- 40 a year, for the wings of a seaplane drone. It stands at the aileron's inner end, keeps the wing's section there and carries the aileron's first hinge.
- Datum: spar axis, 9.7 mm above the chord line at 30% of the chord.
- Section: 270 mm chord, 13% thick, 4% camber, between 1 mm skins that reach the trailing edge on the inboard side.
- Spar: 22 mm tube, free to slide.
- Hinge: 6 mm carbon tube, 121.6 mm aft and 7.1 mm above the chord line. It passes right through, 1.4° off square (forward toward the tip), and must draw out for service.
- The nose tape ends 9.5 mm behind the leading edge.
- The aileron servo's lead passes through in a 10 mm duct, 34 mm aft of the spar axis and 0.3 mm above it.
- Load: the pushrod pulls 82 N at most. It acts 105 mm outboard of this hinge, and the next hinge is 360 mm away, so 58 N comes here.
- Salt spray, no lubrication.

The hinge decides this part. 58 N on a 6 mm tube in a 1.5 mm plate is 58 / (6 × 1.5) = 6.4 MPa of bearing pressure, which phenolic laminate takes, dry and without corroding. Thicker sheet would only add weight.

The plate is laser-cut, but the hinge hole is drilled: it is 6.1 mm for a 6 mm tube, and that 0.1 mm, of which the tube's slant takes 0.04 mm, has to be right for the tube to sit without rattle and still pull out. Some 5.5 mm of material is left above and below it.

Behind the hinge the plate runs on to 94% of the chord, because it has to back the skins' edge beside the aileron. In front it stops just behind the nose tape. The spar gets a 22.2 mm sliding hole. Two slots, 38 and 59 mm long, save weight and stay clear of both holes. The longer one, almost 15 mm high, also lets the servo lead's duct through.

The model, in FreeCAD:

```python
"""Inner hinge rib. In the finished plate x runs aft and y up; its origin is on the chord line, 9.7 mm below the spar's axis."""

import math
import FreeCAD as App
import Part
from FreeCAD import Vector

BOND = 0.1  # glue line on a face
NOSE_TAPE = (0.035, 0.3)
PYLON_X = 400
HEAD_HALF = 24
SKIN, RIB_T, TRAILING = 1, 1.5, 0.7  # TRAILING: half the trailing edge's thickness
X0, X1, ROOT, TIP, THICK, CAMBER = PYLON_X + HEAD_HALF, 1500, 290, 230, 0.13, 0.04  # the outer panel
SPAR_Z = 9.7
SPAR_D = 22
HINGE = 0.75
HINGE_HOLE = 6.1
AILERON_HINGE = 780


def spread(a, b, count):
    return [a + (b - a) * k / (count - 1) for k in range(count)]


def chord(x):
    return ROOT + (TIP - ROOT) * (x - X0) / (X1 - X0)


def foil_point(c, u, side, depth=0):
    """At the share u of the chord c, on the upper (1) or lower (-1) side or the mean line (0), depth under the skin."""
    def skin(s):
        t = s * s
        half = 5 * THICK * c * (0.2969 * s - 0.126 * t - 0.3516 * t ** 2 + 0.2843 * t ** 3 - 0.1036 * t ** 4) + TRAILING * t
        mean = CAMBER * c * (1 - ((t - 0.4) / (0.4 if t < 0.4 else 0.6)) ** 2)
        return Vector((t - 0.3) * c, mean + side * half, 0)
    s = math.sqrt(u)
    if not depth:
        return skin(s)
    along = skin(s + 1e-4) - skin(s - 1e-4)
    along.normalize()
    return skin(s) + along.cross(Vector(0, 0, side * depth))


def foil_edge(c, side, depth, u0=0, u1=1):
    spots = spread(math.sqrt(u0), math.sqrt(u1), 19)
    curve = Part.BSplineCurve()
    curve.interpolate(Points=[foil_point(c, s * s, side, depth) for s in spots], Parameters=spots)
    return curve.toShape()


def foil(c, depth=0, u1=1):
    """The closed outline, depth under the skin, from the nose to the share u1 of the chord."""
    end = Part.LineSegment(foil_point(c, u1, 1, depth), foil_point(c, u1, -1, depth)).toShape()
    return Part.Wire([foil_edge(c, 1, depth, 0, u1), end, foil_edge(c, -1, depth, 0, u1)])


def hole(x, y, d):
    return Part.makeCylinder(d / 2, 2 * RIB_T, Vector(x, y, -RIB_T))


def slot(x, y, length, width):
    r, h = width / 2, (length - width) / 2
    z = -RIB_T
    outline = Part.Wire([
        Part.LineSegment(Vector(x - h, y - r, z), Vector(x + h, y - r, z)).toShape(),
        Part.Arc(Vector(x + h, y - r, z), Vector(x + h + r, y, z), Vector(x + h, y + r, z)).toShape(),
        Part.LineSegment(Vector(x + h, y + r, z), Vector(x - h, y + r, z)).toShape(),
        Part.Arc(Vector(x - h, y + r, z), Vector(x - h - r, y, z), Vector(x - h, y - r, z)).toShape(),
    ])
    return Part.Face(outline).extrude(Vector(0, 0, 2 * RIB_T))


c = chord(AILERON_HINGE)
hinge = foil_point(c, HINGE, 0)

plate = Part.Face(foil(c, SKIN + BOND, 0.94)).extrude(Vector(0, 0, RIB_T))
plate.translate(Vector(0, 0, -RIB_T / 2))

nose = (NOSE_TAPE[0] + 0.01 - 0.3) * c
cuts = [
    Part.makeBox(40, 80, 2 * RIB_T, Vector(nose - 40, -40, -RIB_T)),
    hole(hinge.x, hinge.y, HINGE_HOLE),
    hole(0, SPAR_Z, SPAR_D + 2 * BOND),
]
for u, length in ((0.15, 0.14), (0.48, 0.22)):
    middle = foil_point(c, u, 0)
    cuts.append(slot(middle.x, middle.y, length * c, 0.42 * THICK * c))

result = plate.cut(cuts)
Part.show(result)
```
